Two of the four rotors on a palm-sized indoor quadcopter turn anticlockwise seen from above, and each needs a propeller that lifts about 0.2 N from 1.4 mN m at some 40,000 rpm. It pushes by hand onto a plain 0.8 mm shaft that stands 5.6 mm above its seat, a 2.6 mm round hub on a motor cap 9.2 mm across whose top lies 0.1 mm below the seat; around it stands a guard ring with a bore of 32.1 mm at its narrowest, from 1.1 mm below the seat to 5.1 mm above, and the blade tips must stay below its rim. It will brush the guard in crashes, must come off for replacement, and is needed 100,000 times a year.

Lift at a given torque wants the widest disc the guard allows, so the diameter is 31 mm. Four blades twist from about 44° at the hub to 18° at the tip, because the tip moves fastest.

PA6 is tough enough to brush the guard, and it fills blades 0.7 to 0.85 mm thick that thin to 0.25 mm at their edges. At 40,000 rpm a blade of some 0.05 g pulls with about 8 N, only 2 MPa or so at its root. It is injection moulded, with a parting line that follows the blades. The lower half of the mould forms the hub's side below each blade and the upper half forms it above, so that side is straight, 7 mm across from the foot to 6 mm up. Draft either way would catch one of the halves: a side that widens upward by 1° would catch the upper one by up to 0.08 mm. Without draft the side needs steel polished along the draw, which is enough for nylon over less than 6 mm.

The torque reaches the hub at a radius of 0.4 mm, as 3.5 N of grip. A 0.9 mm bore with three ribs at 0.72 mm provides it: the ribs crush by 0.04 mm each on the shaft, which takes less push than a full tight bore.

The hub is cored out around a boss 2.4 mm across at its foot, leaving a skirt about 0.8 mm thick at its foot, which saves weight and keeps the sides from sinking. The nose above the core stays solid, about 2 mm thick round its vent, and may sink a little; that mars its look, not its grip or its blades.

The part in build123d (millimetres):

```python
"""Propeller CCW."""

import functools
import math
from build123d import *

DRAFT = 1
PROP_D = 31
HUB_R, HUB_H, HUB_TOP, HUB_WALL = 3.5, 6, 11, 0.8
HUB_BOSS_D, HUB_ROOM_H = 2.6, 8
VENT_D = 0.85
PROP_BORE, PROP_BORE_H, GRIP_D, GRIP_ANGLE = 0.9, 5.8, 0.72, 60  # three crush ribs grip the 0.8 shaft
BLADE_COUNT, BLADE_EDGE = 4, 0.25
BLADE = [  # station, leading edge (y, z), trailing edge (y, z), thickness, camber; in nylon, which fills a thinner blade than ABS does
    (1.5, 1.6, 5.7, -2.1, 0.7, 0.85, 0.1),
    (2.6, 2.3, 5.9, -2.1, 1.0, 0.85, 0.15),
    (4.4, 3.4, 6.1, -2.0, 1.5, 0.8, 0.25),
    (6.9, 4.1, 5.9, -2.0, 2.0, 0.8, 0.35),
    (9, 3.9, 5.5, -2.0, 2.3, 0.75, 0.35),
    (12, 3.1, 4.9, -2.0, 2.6, 0.7, 0.3),
    (16, 1.9, 4.2, -2.1, 3.0, 0.7, 0.2),
]


def slope(degrees):
    return math.tan(math.radians(degrees))


def blade_section(x, lead_y, lead_z, trail_y, trail_z, thick, camber):
    """A cambered section that thins to a narrow land at each edge."""
    lead, trail = Vector(x, lead_y, lead_z), Vector(x, trail_y, trail_z)
    normal = Vector(1, 0, 0).cross(lead - trail).normalized()
    middle, edge = (lead + trail) / 2 + normal * camber, Vector(0, 0, BLADE_EDGE / 2 / normal.Z)
    return Wire([
        Edge.make_three_point_arc(lead + edge, middle + normal * thick / 2, trail + edge),
        Edge.make_line(trail + edge, trail - edge),
        Edge.make_spline([trail - edge, middle - normal * thick / 2, lead - edge]),
        Edge.make_line(lead - edge, lead + edge),
    ])


@functools.cache
def make_propeller_ccw():
    lean = HUB_H * slope(DRAFT)
    with BuildPart() as prop:
        with PolarLocations(0, BLADE_COUNT):
            add(Solid.make_loft([blade_section(*row) for row in BLADE]) & Solid.make_cylinder(PROP_D / 2, HUB_TOP))
        with BuildSketch(Plane.XZ):
            with BuildLine():
                # the side is straight, as both halves of the mould form it
                Polyline((HUB_R, HUB_H), (HUB_R, 0), (0, 0), (0, HUB_TOP), (VENT_D / 2 + 0.2, HUB_TOP))
                Spline((HUB_R, HUB_H), (HUB_R * 0.73, HUB_H + 3.2), (VENT_D / 2 + 0.2, HUB_TOP), tangents=((0, 1), (-1, 0.35)))
            make_face()
        revolve(axis=Axis.Z)
        # the hub is cored out round the boss that grips the shaft
        with BuildSketch(Plane.XZ) as room:
            Polygon((HUB_BOSS_D / 2 - lean, 0), (HUB_R - HUB_WALL, 0), (HUB_R - HUB_WALL - 2.5 * lean, HUB_ROOM_H), (HUB_BOSS_D / 2, HUB_ROOM_H), align=None)
            fillet(room.vertices().group_by(Axis.Y)[-1], 0.4)
        revolve(axis=Axis.Z, mode=Mode.SUBTRACT)
        with BuildSketch(Plane.XZ):
            Polygon((0, 0), (PROP_BORE / 2 + 0.15, 0), (PROP_BORE / 2, 0.2), (PROP_BORE / 2, PROP_BORE_H), (GRIP_D / 2, PROP_BORE_H), (VENT_D / 2 + 0.02, HUB_TOP), (0, HUB_TOP), align=None)
        revolve(axis=Axis.Z, mode=Mode.SUBTRACT)
        for k in range(3):
            with BuildSketch(Plane.XZ.rotated((0, 0, 120 * k + 10))):
                Polygon((PROP_BORE / 2 + 0.1, 0.25), (GRIP_D / 2, 0.7), (GRIP_D / 2, PROP_BORE_H), (PROP_BORE / 2 + 0.1, PROP_BORE_H), align=None)
            revolve(axis=Axis.Z, revolution_arc=GRIP_ANGLE)
    return prop.part


result = make_propeller_ccw()
```
